Forty times a year, a 3D printer's electronics box needs a cover. The box is 320 × 80 mm outside with 4 mm corners. From its centre, x to the right and y up, it has posts for 2.9 mm tapping screws at x = ±155 and 94, each at y = ±35. The cover carries three bought units: a 30 mm fan, screwed on a 24 mm square, at (-45, 10); an M12 power socket at (138, -25); and a rocker switch, 19 × 12.7 mm behind its rim, at (112, -25). The fan cools seven motor drivers spread along the box, in a dusty room. Fingers must not reach the circuit board, and the cover must stand the push of plug and switch.

The cover is flat and full of openings, so it is one laser-cut sheet with no bends. In 1.9 mm aluminium it is stiff enough for the plug, since posts at x = 94 and 155 stand on both sides of socket and switch.

The fan breathes through five slots, 3 mm wide and 14 to 26 mm long, that follow its round opening: about 300 mm² in all. Air passes the rest of the cover through two groups of five slots, 44 × 3 mm, at x = -105 and 25. They add up to 1,300 mm², over four times the fan's slots, so they hardly hold the flow back, and they lie on both sides of the fan so that air sweeps along the drivers. A 3 mm slot keeps fingers out.

The socket gets a 12.3 mm hole and the switch a 19.2 × 13 mm opening. Screw holes are 3.4 mm.

CAD program (CadQuery, mm):

```python
"""Controller lid."""

import cadquery as cq

SHEET = 1.9
CLEARANCE = {3: 3.4, 4: 4.5, 5: 5.5}
FAN_HOLES = 24
BOX_L = 320
BOX_W = 80
BOX_R = 4
LID_SCREWS = [(x, y) for x in (-155, 155) for y in (-35, 35)] + [(94, -35), (94, 35)]
INLET_AT = (138, -25)
SWITCH_AT = (112, -25)
BOX_FAN_AT = (-45, 10)


def square(pitch):
    return [(a * pitch / 2, b * pitch / 2) for a in (-1, 1) for b in (-1, 1)]


lid = (
    cq.Workplane("XY")
    .box(BOX_L, BOX_W, SHEET, centered=(True, True, False))
    .edges("|Z")
    .fillet(BOX_R)
    .faces(">Z")
    .workplane(origin=(0, 0, 0))
    .pushPoints(LID_SCREWS + [(BOX_FAN_AT[0] + a, BOX_FAN_AT[1] + b) for a, b in square(FAN_HOLES)])
    .hole(CLEARANCE[3])
    .pushPoints([INLET_AT])
    .hole(2 * 6.15)
    .pushPoints([SWITCH_AT])
    .rect(19.2, 13)
    .cutThruAll()
)
for x, length in ((-10, 14), (-5, 24), (0, 26), (5, 24), (10, 14)):
    lid = lid.pushPoints([(BOX_FAN_AT[0] + x, BOX_FAN_AT[1])]).slot2D(length, 3, 90).cutThruAll()
lid = (
    lid.pushPoints([(x + 6 * i, 0) for x in (-105, 25) for i in range(-2, 3)])
    .slot2D(44, 3, 90)
    .cutThruAll()
)

result = lid
```
